A robot's bumper floats on four thin leaf springs, and each needs a fixed root under the base plate. That root is your part; we use eight a year.

Take the plate's underside as datum. The plate is 4 mm thick with a 4.5 mm hole over the middle of the part. The spring's root is a flat, upright foot, 16 mm high and 0.3 mm thick. It has a 3.4 mm hole whose centre lies 11 mm below the plate, and a 9 mm washer clamps it. The foot's clamping face must lie 6 mm from the plate hole's axis, facing the bumper. Springs sit on both sides of the robot, and one part should fit all four places.

Loads are small: a few newtons from the spring, in any horizontal direction, as the bumper is pushed in. The foot must not turn.

A few newtons need no bracket. A piece of 12 mm square 6061 bar puts its face 6 mm from the axis by itself, so the part is sawn to 17 mm, drilled and tapped, with no milled surface.

The top has an M4 thread, 6 mm deep, for a screw through the plate. A cross hole, tapped M3, runs right through at 11 mm below the top. Being open at both ends, it takes the spring's screw from either face.

The length comes from the washer. With 6 mm of bar below the cross hole's centre, the 9 mm washer is backed over its whole area and clamps the foot flat, which keeps it from turning. The M4 core hole, drill point included, ends about 1 mm above the cross hole, so the two threads don't run into each other.

The part in build123d (millimetres):

```python
"""Spring post."""

from build123d import *

PITCH = {2: 0.4, 3: 0.5, 4: 0.7, 5: 0.8, 6: 1, 10: 1.5}  # ISO metric coarse; screws without a lock nut are set with threadlocker
BASE_Z = 80
BUMPER_Z = 69
SPRING_POST, SPRING_POST_H = 12, 17
X = Vector(1, 0, 0)
Z = Vector(0, 0, 1)
ABOVE, BELOW = (Align.CENTER, Align.CENTER, Align.MIN), (Align.CENTER, Align.CENTER, Align.MAX)


def at(point, axis=Z, x=None):
    """A place whose z points along axis."""
    return Location(Plane(point, x_dir=x, z_dir=axis))


def drilled(places, d, depth):
    with Locations(*places):
        Cylinder(d / 2, depth, align=BELOW, mode=Mode.SUBTRACT)


def blind(places, d, depth):
    """A hole that ends in the drill's point."""
    drilled(places, d, depth)
    with Locations(*[place * Pos(0, 0, -depth) * Rot(180, 0, 0) for place in places]):
        Cone(d / 2, 0, 0.3 * d, align=ABOVE, mode=Mode.SUBTRACT)


def tapped(places, d, depth):
    drilled(places, d, depth)
    blind(places, d - PITCH[d], depth + 2 * PITCH[d])


def cross_hole(z, d, through, along=X):
    drilled([at(along * (through / 2 + 1) + Z * z, along)], d, through + 2)


with BuildPart() as post:
    Box(SPRING_POST, SPRING_POST, SPRING_POST_H, align=BELOW)
    tapped([at((0, 0, 0))], 4, 6)
    cross_hole(BUMPER_Z - BASE_Z, 3, SPRING_POST)

result = post.part
```
